This is the finger grip of one-handed pruning shears. Datum: pivot centre, x towards the jaws, heights from the thumb-side face.

- Steel tang, 4.76 mm thick, at height 11.3 to 16.1, about 7 mm wide, reaching (-85, -51). Joined for good.
- Return spring end, 5.8 mm bore, 7 mm outside, 10 to 31 N: seat at (-30.2, -26.7), height 9.5, axis at 104°.
- Locking catch turning 30° about (-14, -23.5): bore 6.6, hub radius 5.3 and a nose 4 mm wide, reaching 12.5 mm out at -5° to 25°, both at height 3.2 to 8.0, arm 5 mm wide at 152° to 182°, height 3.2 to 5.7. It needs end stops and pushes with 77 N. A 2.9 × 9.5 thread-forming screw and a washer at height 1.5 retain it, over a 6.8 × 9 wave washer, 1.7 mm high as fitted, that presses on it with 23 N.
- The other half's heel, height 4.0 to 8.5, stops here at full opening, along (-12.5, -10.3) to (-13.9, -16.5).
- The other handle stops here when shut, at 199°, 20 to 26 mm out, with 1,300 N.
- Hand: 250 N, 120 mm out. Wet use. 100,000 a year.

One piece has to be a grip, a spring seat, a catch bearing and three sets of stops. Moulding PA6-GF30 over the steel tang gives all of them in one shot.

The grip is 19 mm thick. Drafted pockets from the thumb side leave walls of about 4.6 mm at the shallow floors and 3.7 mm at the deep ones, where the grip's edges roll over. The same rounding thins the walls to 2.5 to 3 mm at 2 mm inside the mouths. The ribs are 3.6 mm at the floors and about 3 mm at the mouths. Their floors lie 3.2 mm under the other face, or 3 mm under the steel where the tang runs.

The spring sits over a 5 mm peg on the parting line, with an 8.5 mm seat round it. The catch turns on a 6.4 mm post that tapers slightly for draft and has a 2.3 mm pilot hole for the screw.

The catch recess is 8.8 mm deep for hub and heel, but only 6 mm over the arm, so that a web backs the stop lug. Its walls stop both the arm and the heel. The lug's face has little draft, so that it bears broadly.

The part in build123d (millimetres):

```python
"""Lower handle."""

import math
from functools import cache
from build123d import *

def polar(r, angle, at=(0, 0)):
    return at[0] + r * math.cos(math.radians(angle)), at[1] + r * math.sin(math.radians(angle))


STROKE = 38                                  # degrees from open to shut
DRAFT = 1.5
HANDLE_T = 19
BLADE_T = 2.8
HOLDER_T = 4.76
PARTING_Z, SHEAR_Z = HANDLE_T / 2, 8.5       # the handles' middle; the plane in which blade meets hook
HOLDER_Z = SHEAR_Z + BLADE_T
HUB_R = 14.5
BORE_D = 10
PINS_AT = [(9.5, 2), (-9.5, -2)]
PIN_D = 5
PIN_SEAT_D = PIN_D - 0.02
HOLDER_TANG = [(-14, 0, 0), (-14, -10, 2.5), (-23, -12, 2.5), (-20.5, -18, 8), (-22, -31, 8), (-40, -31.5, 20), (-60, -39.5, 60), (-86, -47.5, 2.5),
               (-84.5, -54, 2.5), (-58, -46, 60), (-36, -39.5, 25), (-21, -40.5, 6), (-1.5, -16.5, 8), (6, -12.5, 0)]
HOLDER_KEY_AT = (-14.5, -17.5)
KEY_D = 4
NECK_AF = 8.3
SCREW_R = 12
SCREW_ANGLE = 236
SCREW_D = 4
CATCH_AT, CATCH_Z, CATCH_T, CATCH_SWING = (-14, -23.5), 3.2, 4.8, 30
CATCH_BORE = 6.6
NOSE_ANGLE = -5
NOSE_L = 12.5
ARM_ANGLE = 152
ARM_T = 2.5
PAD_W = 5
LOCK_PLAY, HEEL_IN, HEEL_OUT = 0.3, 2.5, 3.8
RECESS = [(-17, -18, 1), (-20, -21, 3), (-20, -26, 3), (-16.5, -29.5, 3), (-13.5, -29.5, 2), (-7, -35, 0), (5, -16, 0)]
RECESS_Z, BOSS_R, STOP_L = SHEAR_Z + 0.3, 4.7, 14.5
POST_D, PILOT_D, POST_TAPER = CATCH_BORE - 0.2, 2.3, 0.06   # the taper is the draft of post and pilot hole
WAVE_H = 1.7
POST_Z = CATCH_Z - WAVE_H
SPRING_OUT, SPRING_ANGLE, SPRING_L = 32, 184, 49         # the line from seat to seat
SPRING_BOW = 10                                          # each seat leans by this angle, and bows it
SEAT_D, SPRING_PEG_D, SPRING_PEG_L = 8.5, 5, 5
CORNER = 1.2
UPPER_LUG = 161                              # the two lugs meet when the tool is shut
LOWER_LUG = UPPER_LUG + STROKE
LOWER = [
    [(-139, -69.5, 1.2), (-129.5, -81.5, 1.2)],
    [(-129.5, -81.5, 5), (-119, -69.5, 5.5), (-110, -64.5, 6), (-99.5, -62, 6), (-82, -58.5, 6), (-68, -54.5, 6), (-54, -49.5, 6), (-42, -45, 5.5), (-34.5, -43.5, 4.5), (-23, -47.5, 3)],
    [(-23, -47.5, 1.5), (0, -19.5, 1.5)],
    [(0, -19.5, 1), (*polar(18, 250), 1), (*polar(18, 225), 1), (-17, -8, 1)],
    [(-17, -8, 1), (*polar(20, LOWER_LUG), 1)],
    [(*polar(20, LOWER_LUG), 1), (*polar(26, LOWER_LUG), 1)],
    [(*polar(26, LOWER_LUG), 1), (-26, -12, 1)],
    [(-26, -12, 1.2), (-23.5, -18.5, 1.2), (-25.5, -24.5, 1.2), (-31, -28, 1.2), (-37.5, -26, 1.2)],
    [(-37.5, -26, 3.5), (-47.5, -30.5, 5), (-58, -34.5, 6), (-72, -39, 6), (-86, -43, 6), (-100, -46.5, 6), (-112, -51, 6), (-122.5, -57, 5.5), (-139, -69.5, 5)],
]
WALL, RIB, POCKET_R, FLOOR_R, RIM_R = 4.6, 3.6, 1.5, 0.7, 1.2
DEEP, SHALLOW = HANDLE_T - 3.2, HOLDER_Z - 3             # their floors: under the face opposite the thumb side, and under the holder's tang
LOWER_RIBS, LOWER_FLOORS = (0.02, 0.17, 0.31, 0.445, 0.6, 0.745, 0.885), [DEEP] * 3 + [SHALLOW] * 3
LOWER_POCKETS = [
    (SHALLOW, [(-38, -30.5), (-35, -38.5), (-23.5, -42.5), (-16.5, -33.5), (-22.5, -30), (-30, -32)]),
]
LUG_CORE_AT, LUG_CORE_D = (-19.5, -12.5), 3
SCREW_AT = polar(SCREW_R, SCREW_ANGLE)
ON_CATCH = Pos(*CATCH_AT)
ON_SPRING = Pos(*polar(SPRING_OUT, SPRING_ANGLE), PARTING_Z) * Rot(Z=SPRING_ANGLE - 90)
HEEL = [(Rot(Z=-STROKE) * ON_CATCH * Rot(Z=NOSE_ANGLE + CATCH_SWING) * Pos(NOSE_L + LOCK_PLAY, y)).position for y in (HEEL_IN, -HEEL_OUT)]
BOTTOM = (Align.CENTER, Align.CENTER, Align.MIN)
TOP = (Align.CENTER, Align.CENTER, Align.MAX)


def rounded(corners):
    """A face from corners (x, y, radius)."""
    with BuildSketch() as sketch:
        Polygon(*[c[:2] for c in corners], align=None)
        for *at, radius in corners:
            if radius:
                fillet(sketch.vertices().sort_by_distance(at)[0], radius)
    face = sketch.face()
    return face if face.normal_at().Z > 0 else -face


def drafted(face, top, bottom=-1):
    """The face at height top, widening downward by the draft."""
    rim = face.outer_wire()
    wide = rim.offset_2d((top - bottom) * math.tan(math.radians(DRAFT)), Kind.INTERSECTION)
    return Solid.make_loft([Pos(Z=bottom) * wide, Pos(Z=top) * rim], ruled=True)


def holder_outline():
    with BuildSketch() as sketch:
        Circle(HUB_R)
        add(rounded(HOLDER_TANG))
    return sketch.face()


def neck_hole(stock=0):
    """Round where the cut bears on it, with a flat at each side."""
    with BuildSketch() as sketch:
        Circle(BORE_D / 2 - stock)
        Rectangle(NECK_AF - 2 * stock, 2 * BORE_D, mode=Mode.INTERSECT)
    return sketch.face()


@cache
def make_blade_holder():
    with BuildPart() as holder:
        extrude(holder_outline(), HOLDER_T)
        extrude(neck_hole(), HOLDER_T, mode=Mode.SUBTRACT)
        for places, d in (([SCREW_AT], SCREW_D), ([HOLDER_KEY_AT], KEY_D), (PINS_AT, PIN_SEAT_D)):
            with Locations(*places):
                Hole(d / 2)
    return holder.part


def spring_seat(side):
    """Where the upper (1) or lower (-1) end bears; z points into the spring."""
    return ON_SPRING * Rot(Y=90 - 90 * side) * Pos(SPRING_L / 2, 0) * Rot(Z=-SPRING_BOW) * Rot(Y=-90)


def curve(run):
    return Edge.make_spline([Vector(p[0], p[1]) for p in run])


def inset(runs):
    """The runs moved inward by their edge radii, mitred at the corners."""
    inward = [[curve(run).tangent_at(Vector(p[0], p[1])).rotate(Axis.Z, 90) for p in run] for run in runs]
    moved = [[tuple(Vector(x, y) + n * r) for (x, y, r), n in zip(run, ns)] for run, ns in zip(runs, inward)]
    for k, run in enumerate(runs):
        a, b, ra, rb = inward[k - 1][-1], inward[k][0], runs[k - 1][-1][2], run[0][2]
        moved[k - 1][-1] = moved[k][0] = tuple(Vector(*run[0][:2]) + (b * ra - a * rb).cross(Vector(0, 0, 1)) / a.cross(b).Z)
    return moved


def stations(runs, corner):
    """Points along each run and round each corner."""
    curves, out = [curve(run) for run in runs], []
    for run, edge, after in zip(runs, curves, curves[1:] + curves[:1]):
        cut, next_cut, count = min(corner / edge.length, 0.35), min(corner / after.length, 0.35), 3 * len(run)
        out.append([edge @ (cut + (1 - 2 * cut) * k / count) for k in range(count + 1)])
        out.append([Edge.make_bezier(out[-1][-1], edge @ 1, after @ next_cut) @ (k / 4) for k in range(5)])
    return out


def sculpted(runs):
    """A handle's solid: drafted walls from the parting, rolled over into the two flat faces."""
    half = PARTING_Z

    def point(rim, flat, angle):
        reach = (flat - rim).length
        high, draft = min(reach * 1.1, half - 1), min(DRAFT, 0.6 * reach)   # less at tight edges, so that the lugs bear broadly
        wall = rim + (flat - rim).normalized() * (half - high) * math.tan(math.radians(draft))
        if angle is None:
            return rim
        return wall + (flat - wall) * (1 - math.cos(angle)) + Vector(0, 0, half - high * (1 - math.sin(angle)))

    pairs = list(zip(stations(runs, CORNER), stations(inset(runs), CORNER / 2)))
    rings = [Wire([Edge.make_spline([point(p, q, angle) for p, q in zip(*pair)], parameters=list(range(len(pair[0])))) for pair in pairs])
             for angle in (None, *(k * math.pi / 8 for k in range(5)))]
    faces = [*Shell.make_loft(rings[:2], ruled=True).faces(), *Shell.make_loft(rings[1:]).faces(), Face(rings[-1])]
    return Pos(Z=half) * Solid(Shell(faces + [face.mirror(Plane.XY) for face in faces])).fix()


def pockets(outer, inner, ribs, depths, others):
    """Pockets between the grip's two walls, from rib to rib, and those of head and tail."""
    outer, inner = curve(outer), curve(inner)
    floors, gap = [(z, rounded([(*p, 1.2) for p in corners])) for z, corners in others], RIB / 2 / outer.length
    for start, end, depth in zip(ribs, ribs[1:], depths):
        rims = [outer @ t for t in (start + gap, (start + end) / 2, end - gap)]
        across = [inner.closest_points(p)[0] - p for p in rims]
        near = [p + v.normalized() * WALL for p, v in zip(rims, across)]
        far = [p + v - v.normalized() * WALL for p, v in zip(rims, across)]
        with BuildSketch() as floor:
            with BuildLine():
                ThreePointArc(*near)
                Line(near[2], far[2])
                ThreePointArc(*far[::-1])
                Line(far[0], near[0])
            make_face()
            fillet(floor.vertices(), POCKET_R)
        floors.append((depth, floor.face()))
    cores = [drafted(face, z) for z, face in floors]
    return [core.fillet(FLOOR_R, core.faces().sort_by(Axis.Z)[-1].edges()) for core in cores]


def spring_peg():
    with BuildPart() as peg:
        with BuildSketch(Plane.XZ):
            add(rounded([(0, -3, 0), (SEAT_D / 2, -3, 0), (SEAT_D / 2, -0.05, 0), (SPRING_PEG_D / 2, 0.1, 0), (SPRING_PEG_D / 2 - 0.7, SPRING_PEG_L, 1), (0, SPRING_PEG_L + 0.3, 0)]))
        revolve(axis=Axis.Z)
    return peg.part


def lower_pockets():
    return pockets(LOWER[1], LOWER[-1], LOWER_RIBS, LOWER_FLOORS, LOWER_POCKETS)


def pocketed(runs, cores):
    with BuildPart() as handle:
        add(sculpted(runs))
        for core in cores:
            add(core, mode=Mode.SUBTRACT)
            fillet(handle.edges(Select.NEW), RIM_R)
    return handle.part


def catch_recess():
    """Deep where heel, nose and hub move, shallow over the arm, so that a web backs the lug; its walls are their stops."""
    heel_stop = [HEEL[0] + (HEEL[1] - HEEL[0]) * f for f in (-0.3, 1.15)]
    arm_stops = [(ON_CATCH * Rot(Z=ARM_ANGLE + swing) * Pos(x, side * PAD_W / 2)).position
                 for swing, x, side in ((0, 2, -1), (0, STOP_L, -1), (CATCH_SWING, STOP_L, 1), (CATCH_SWING, 2, 1))]
    with BuildPart() as recess:
        add(drafted(rounded([(p.X, p.Y, r) for p, r in zip(heel_stop, (0, 0.5))] + RECESS), RECESS_Z))
        add(drafted(rounded([(p.X, p.Y, 0) for p in arm_stops]), CATCH_Z + ARM_T + 0.3))
        with Locations((*CATCH_AT, CATCH_Z + CATCH_T)):
            Cylinder(BOSS_R, RECESS_Z, align=BOTTOM, mode=Mode.SUBTRACT)
            Cone(POST_D / 2 - POST_TAPER, POST_D / 2, CATCH_Z + CATCH_T - POST_Z, align=TOP, mode=Mode.SUBTRACT)
        with Locations(CATCH_AT):
            Cone(PILOT_D / 2 + POST_TAPER, PILOT_D / 2 - POST_TAPER, HOLDER_Z, align=BOTTOM)
    return recess.part


with BuildPart() as handle:
    add(pocketed(LOWER, lower_pockets()))
    add(spring_seat(-1) * spring_peg())
    add([catch_recess(), drafted(Pos(*LUG_CORE_AT) * Face(Wire.make_circle(LUG_CORE_D / 2)), SHALLOW)], mode=Mode.SUBTRACT)
    add(Pos(Z=HOLDER_Z) * make_blade_holder(), mode=Mode.SUBTRACT)

result = handle.part
```
